This part is the floor and ballast of a 0.7 kg bench vortex mixer; heights are from the bench, positions from the drive's axis. Two 5 mm ground posts, 24 mm long with tops at 28, stand at (24.7, 14.3) and (-24.7, -14.3); a sliding drive lands round each at 11.5 with up to 54 N, springs of 10.8 mm bore rest round them at 7, and a 42 mm rotor between them sinks to 6. A circuit board lies at 16.4 on M2.5 screws at (-22, -29.5), (-3.2, -52.2) and (36, -29.5), the 123 mm rounded-square cover, 119 mm inside, has its edge at 21.7 and screw bosses at (±47, ±36) ending at 17, and an M8 supply socket at the rear and four 12 x 3 mm rubber feet complete it; drips must stay out, and 10,000 are needed a year.

Weight and accurate post holes decide the material. Zinc is about six times as dense as plastic, and die casting forms the shell, bosses and screw wells in one shot. The floor is 4.5 mm thick for ballast.

The post bosses are 10 mm across at the top, so the springs fit round them, and end at 11.5 as the drive's landing. Their holes are reamed to 4.97 mm for a press fit 7 mm deep. They are blind, with 1.5 mm of metal below, so no water enters there.

A round pocket lowers the floor to 5 under the rotor, which keeps 1 mm clear when it sinks. A lip 118 mm across rises 1.9 mm above the seam, inside the cover, so drips run down the outside. The socket sits in a recess under the rear edge, on a wall milled to 3 mm. Inner bosses have 2 degrees of draft. Threads and the socket hole are machined, and the casting is painted.

The model, in CadQuery:

```python
"""Base."""

from math import cos, pi, radians, sin, tan
import cadquery as cq

HALF = 61.5
FULL = 4.1
SEAM = 21.4
UNDER, FLOOR, LIP_TOP = 2.5, 7, 23.3
BASE_OUT = [(UNDER, 45, FULL), (14.2, 60.4, FULL), (SEAM - 1.2, HALF - 0.03, FULL), (SEAM, HALF, FULL)]
BASE_IN = [(FLOOR, 42.5, FULL), (FLOOR + 0.7, 44.5, FULL), (16.5, 57.3, FULL), (LIP_TOP + 1, 57.6, FULL)]
BASE_LIP = [(SEAM, 59, FULL), (LIP_TOP, 58.9, FULL)]
CASE_SCREWS = [(x, y) for x in (-47, 47) for y in (-36, 36)]
CASE_SEAT, CASE_JOINT, CASE_WELL, CASE_HOLE = 15.7, 17, 6.6, 3.4
FEET = [(x, y) for x in (-33, 33) for y in (-33, 33)]
FOOT_D, FOOT_H = 12, 3
JACK_X, JACK_Y, JACK_Z, JACK_WALL, JACK_HOLE = -20, 47, 13, 3, 8.2  # panel socket for a 5.5 x 2.1 barrel plug
NICHE_W, NICHE_TOP, SPOT_D = 14, 19.2, 11
NUT_SLOT, NUT_SLOT_W, POCKET_Z = 15, 8, 5  # room for the socket's nut, as deep as the motor's pocket
MOTOR_D = 42
POST_R = 28.5
POST_Z = 11.5
POST_D = 5
POST_FOOT = 4
POST_HOLE = 4.97
FLANGE_D = 10
BOARD_TAP = (2.5, 0.45, 5.2, 6)  # thread, pitch, tapped and drilled depth
BOARD_Z = 16.4
BOARD_SCREWS = [(-22, -29.5), (-3.2, -52.2), (36, -29.5)]


def around(centre, r, count, start):
    turns = [radians(start + 360 * k / count) for k in range(count)]
    return [(centre[0] + r * cos(a), centre[1] + r * sin(a)) for a in turns]


POSTS = around((0, 0), POST_R, 2, 30)


def at(places, body):
    return cq.Workplane("XY").pushPoints(places).eachpoint(lambda loc: body.val().moved(loc))


def outline(z, half, full):
    points = []
    for x, y in around((0, 0), 1, 32, 90):
        size = half / (abs(x) ** full + abs(y) ** full) ** (1 / full)
        points.append(cq.Vector(x * size, y * size, z))
    tangent = cq.Vector(-half * pi / 16, 0, 0)
    edge = cq.Edge.makeSpline(
        points + points[:1], tangents=[tangent, tangent], parameters=list(range(33)), scale=False
    )
    return cq.Wire.assembleEdges([edge])


def lofted(rows, ruled=False):
    return cq.Workplane(obj=cq.Solid.makeLoft([outline(*row) for row in rows], ruled))


def turned(rows):
    """A round body from rows of (r, z)."""
    return cq.Workplane("XZ").polyline(rows).close().revolve()


def peg(d, z0, z1, draft=1):
    """d across at z0, narrowing toward z1."""
    return turned([(0, z0), (d / 2, z0), (d / 2 - abs(z1 - z0) * tan(radians(draft)), z1), (0, z1)])


def tapped(d, pitch, thread, depth):
    """A tapped hole, down from z = 0."""
    core = (d - pitch) / 2
    return turned([(0, 0), (d / 2, 0), (d / 2, -thread), (core, -thread), (core, -depth), (0, -depth - 0.6 * core)])


def flared(x, y, width, length, corner, top, draft):
    """A rounded block from z = top down to z = 0, widening downward."""
    grow = top * tan(radians(draft))
    upper = cq.Sketch().rect(width, length).vertices().fillet(corner)
    lower = cq.Sketch().rect(width + 2 * grow, length + 2 * grow).vertices().fillet(corner + grow)
    return (
        cq.Workplane("XY")
        .placeSketch(lower.moved(cq.Location((x, y, 0))), upper.moved(cq.Location((x, y, top))))
        .loft()
    )


def niche():
    """The recess under the rear edge that takes the plug."""
    return flared(JACK_X, JACK_Y + 10.5, NICHE_W, 20, 1, NICHE_TOP, 1.5)


def make_base_casting():
    pocket = (
        turned([(0, POCKET_Z), (MOTOR_D / 2 + 1.2, POCKET_Z), (MOTOR_D / 2 + 1.4, FLOOR + 1), (0, FLOOR + 1)])
        .faces("<Z")
        .edges()
        .fillet(1)
    )
    room = (
        lofted(BASE_IN, ruled=True)
        .union(pocket)
        .cut(at(POSTS, peg(FLANGE_D, POST_Z, UNDER, -2)))
        .union(at(POSTS, peg(POST_D - 0.8, POST_Z, POST_FOOT + 0.5, 3)))
        .cut(at(BOARD_SCREWS, peg(6, BOARD_Z, UNDER, -2)))
        .cut(at(CASE_SCREWS, peg(CASE_WELL + 3.6, CASE_JOINT, UNDER, -2)))
        .cut(flared(JACK_X, JACK_Y - JACK_WALL + 9.8, NICHE_W + 5, 20, 2, SEAM - 0.2, 2))
    )
    return (
        lofted(BASE_OUT, ruled=True)
        .union(lofted(BASE_LIP))
        .cut(room)
        .cut(niche())
        .cut(at(CASE_SCREWS, peg(CASE_WELL, CASE_SEAT, 0, -2)))
        .cut(at(CASE_SCREWS, peg(CASE_HOLE, CASE_JOINT, CASE_SEAT, -3)))
        .cut(at(FEET, peg(FOOT_D + 0.4, FOOT_H, 0, -10)))
    )


post_feet = cq.Workplane("XY", origin=(0, 0, POST_FOOT)).pushPoints(POSTS).circle(POST_D / 2 - 0.1).extrude(1)
post_holes = cq.Workplane("XY", origin=(0, 0, POST_FOOT + 0.5)).pushPoints(POSTS).circle(POST_HOLE / 2).extrude(POST_Z)
jack = cq.Workplane("XZ", origin=(JACK_X, JACK_Y, JACK_Z))
nut_slot = (
    cq.Workplane("XY", origin=(JACK_X, JACK_Y - JACK_WALL - NUT_SLOT_W / 2, POCKET_Z))
    .slot2D(NUT_SLOT + NUT_SLOT_W, NUT_SLOT_W)
    .extrude(SEAM)
)

base = (
    make_base_casting()
    .cut(post_feet)
    .cut(post_holes)
    .cut(at(BOARD_SCREWS, tapped(*BOARD_TAP).translate((0, 0, BOARD_Z))))
    .cut(jack.circle(JACK_HOLE / 2).extrude(JACK_WALL + 1, combine=False))
    .cut(jack.circle(SPOT_D / 2).extrude(-2, combine=False))
    .cut(nut_slot)
)

result = base
```
